Inside a toy drone's closed battery pack, a pouch cell of 20 x 35 x 8 mm must not rattle, yet has to be free to thicken a little with age. What is wanted is a piece between the cell and the lid.
- Gap from the cell's upper face to the lid: 0.7 mm nominal.
- The lid's rim leaves 19.4 mm clear across the cell.
- The cell's skin is a thin laminated film: no hard edges or points against it.
- It has to stay in place while the lid is put on and welded.
- Loads: vibration from four small rotors, and crashes.
- 100,000 a year, at pennies or less.

Only something soft can fill a gap that shrinks as the cell ages, so I use foam, 1 mm thick. In the 0.7 mm gap it is squeezed by 30 %, which keeps a light pressure on the cell and leaves room for more squeeze.

It is 8 x 12 mm, laid on the middle of the cell. That covers 96 of the cell's 700 mm², so most of the face is free to swell, and the pad stays well inside the lid's rim even if it is stuck on a little askew.

Self-adhesive sheet holds it on the cell while the lid goes on. Die cutting suits a flat piece like this: one stroke per pad, with the pads left on their backing for the assembler to peel. The corners are rounded to 1 mm so that they don't lift.

CAD program (CadQuery, mm):

```python
"""Cell pad."""

import cadquery as cq

CELL_PAD_W, CELL_PAD_L, CELL_PAD_T, CELL_PAD_R = 8, 12, 1, 1  # foam, squeezed by 30 %

pad = (
    cq.Workplane("XY")
    .box(CELL_PAD_W, CELL_PAD_L, CELL_PAD_T, centered=(True, True, False))
    .edges("|Z")
    .fillet(CELL_PAD_R)
)

result = pad
```
